A holding brake grips a phenolic friction disc, and this hub connects the disc to the motor shaft. It is pressed on a ground seat of 22.04 mm diameter against a shoulder. Measured from that shoulder, the disc's boss lies between 4.0 and 10.1 mm and is 42 mm across outside. At the 4.0 mm end its opening has a conical lead-in, which narrows from 37 to 28 mm across over a depth of 1.5 mm. The disc's opening will be broached to suit your outline. A plate that doesn't turn begins at 10.5 mm.

The disc must slide freely along the hub by a few tenths of a millimetre each time the brake opens. The joint carries 9.3 Nm at standstill, in both directions, with no more than half a degree of play. At assembly the disc is pushed on from the rear, unseen. It runs dry, up to 120 °C, in 20,000 motors a year.

Phenolic is the weak partner, so the torque is spread over eight teeth. Each carries 9.3 Nm / (8 × 16 mm) = about 73 N, which presses the disc's flanks with roughly 8 MPa: between the root and the rounded corners they are flat for about 1.8 mm, and behind the lead-in they bear on about 5 mm of length.

The teeth are 4.9 mm wide and reach 34.9 mm diameter from a root of 29.9 mm. That leaves about 3.4 mm of disc material inside the 42 mm boss behind its lead-in, and about 4 mm of steel round the bore for the press fit. The outline is 0.12 mm smaller than the nominal spline that the disc is broached to. The disc can then slide, and the play stays near 0.4°. Tooth corners are rounded by 0.8 mm, which spares the disc's corners. These rounds run along the teeth and don't guide the disc on: the hub's ends are square, and the cone in the disc centres it. Disc or shaft must then be turned, by up to 45°, until the teeth slip in.

The hub is 10 mm long, so it supports almost the whole boss and stops 0.5 mm short of the plate that doesn't turn. One constant outline suits pressing and sintering. Only the 22 mm bore is ground afterwards.

CAD program (build123d, mm):

```python
"""Brake hub."""

from build123d import *

HUB_BORE, HUB_L, SPLINES, SPLINE_ROOT, SPLINE_TIP, SPLINE_W, SPLINE_PLAY = 22, 10, 8, 30, 35, 5, 0.12


def spline(play=0):
    with BuildSketch() as teeth:
        with PolarLocations(SPLINE_TIP / 2 - 2, SPLINES):
            RectangleRounded(4 + play, SPLINE_W + play, 0.8)
        Circle((SPLINE_ROOT + play) / 2)
    return teeth.sketch


bore = HUB_BORE

with BuildPart() as hub:
    extrude(spline(-SPLINE_PLAY), HUB_L)
    Hole(bore / 2)

result = hub.part
```
